Design the piece that ties a 2U server to the rack's front posts, one each side, 6,000 a year. Take the datum where the side wall's outer face meets the front edge, at mid-height. The rack's holes lie 14.55 mm outboard, at 6.35 and 38.1 mm above and below. The panel line ends 23.3 mm outboard and 2U allows 88.9 mm of height. The post's edge is 7 mm outboard, so anything behind the front must stay inside that.

The wall is 1.0 mm steel, and its inner face is free from 18 to 45 mm back. From 31 mm above the datum a cover skirt lies 1 mm proud of it. A pull handle with M4 threads in its two legs mounts on the front, 12.5 mm outboard and 25 mm above and below. It may see 200 N forwards. Rails carry the server's weight.

The job is an angle: a front plate for the post and a leg along the wall. I make it from 2.0 mm galvanised steel. The handle's 200 N acts 11.5 mm from the leg's middle, so the 58 mm high fold sees 2,300 / 38.7 = 59 MPa, which is comfortable.

The plate is 88.1 mm high, but fold and leg are only 58 mm, so they end 2 mm below the cover's skirt. The full-height part starts 4.5 mm outboard and passes the skirt too.

The leg has four M3 threads for screws put in from inside the wall, 24 and 40 mm back. Their drawn collars stand 1.2 mm beyond the leg, 3.2 mm from the wall in all, well inside the 7 mm. The rack holes are 10 x 6.8 mm slots, and the handle's screws are countersunk from behind so the plate sits flat on the post.

It is symmetrical about mid-height, so one progressive die makes both sides.

The part in OpenSCAD (millimetres):

```openscad
// Ear.

$fn = 96;
eps = 0.01;

SIDES = [-1, 1];

WIDTH = 436;
PANEL_W = 482.6;
PANEL_H = 88.1;
PANEL_R = 2.5;
RACK_HOLES_X = 465.1;
EAR_T = 2;
EAR_LEG = [46, 58];
RACK_HOLES_Z = [-38.1, -6.35, 6.35, 38.1];
EAR_HOLES = [for (y = [-24, -40], z = [-22, 22]) [y, z]];
EAR_COLLAR = 1.2;
THREAD = 3;
HANDLE_X = 12.5;
HANDLE_SPAN = 50;
HANDLE_SINK = [7.5, 4.6];
HANDLE_SCREWS = [for (s = SIDES) [HANDLE_X, s * HANDLE_SPAN / 2]];

reach = (PANEL_W - WIDTH) / 2;

// Quarter arc about the centre of the bend, from angle a to angle b
function bend(r, a, b, n = 24) = [
    for (i = [0 : n])
        let (t = a + (b - a) * i / n)
        [2 * EAR_T + r * cos(t), -2 * EAR_T + r * sin(t)]
];

// A bent strip of sheet, its short leg ending inside the panel
module strip() {
    end = reach - PANEL_R;
    linear_extrude(EAR_LEG[1], center = true)
        polygon(concat(
            [[end, 0]],
            bend(2 * EAR_T, 90, 180),
            [[0, -EAR_LEG[0]], [EAR_T, -EAR_LEG[0]]],
            bend(EAR_T, 180, 90),
            [[end, -EAR_T]]
        ));
}

module panel() {
    translate([(reach + 4.5) / 2, 0, 0])
        rotate([90, 0, 0])
            linear_extrude(EAR_T)
                offset(r = PANEL_R)
                    square([reach - 4.5 - 2 * PANEL_R, PANEL_H - 2 * PANEL_R], center = true);
}

module slot(length, d) {
    hull()
        for (s = SIDES)
            translate([s * (length - d) / 2, 0])
                circle(d = d);
}

module rack_holes() {
    for (z = RACK_HOLES_Z)
        translate([(RACK_HOLES_X - WIDTH) / 2, eps, z])
            rotate([90, 0, 0])
                linear_extrude(EAR_T + 2 * eps)
                    slot(10, 6.8);
}

// Screw holes of the handle, countersunk at 90 degrees from the inside
module handle_holes() {
    sink_r = HANDLE_SINK[0] / 2;
    for (p = HANDLE_SCREWS)
        translate([p[0], -EAR_T - eps, p[1]])
            rotate([-90, 0, 0]) {
                cylinder(h = EAR_T + 2 * eps, d = HANDLE_SINK[1]);
                cylinder(h = sink_r + eps, r1 = sink_r + eps, r2 = 0);
            }
}

// Extruded threads in the sheet
module collars() {
    for (p = EAR_HOLES)
        translate([0, p[0], p[1]])
            rotate([0, 90, 0])
                cylinder(h = EAR_T + EAR_COLLAR, d = THREAD + EAR_T);
}

module bores() {
    for (p = EAR_HOLES)
        translate([-eps, p[0], p[1]])
            rotate([0, 90, 0])
                cylinder(h = EAR_T + EAR_COLLAR + 2 * eps, d = THREAD);
}

difference() {
    union() {
        strip();
        panel();
        collars();
    }
    rack_holes();
    handle_holes();
    bores();
}
```
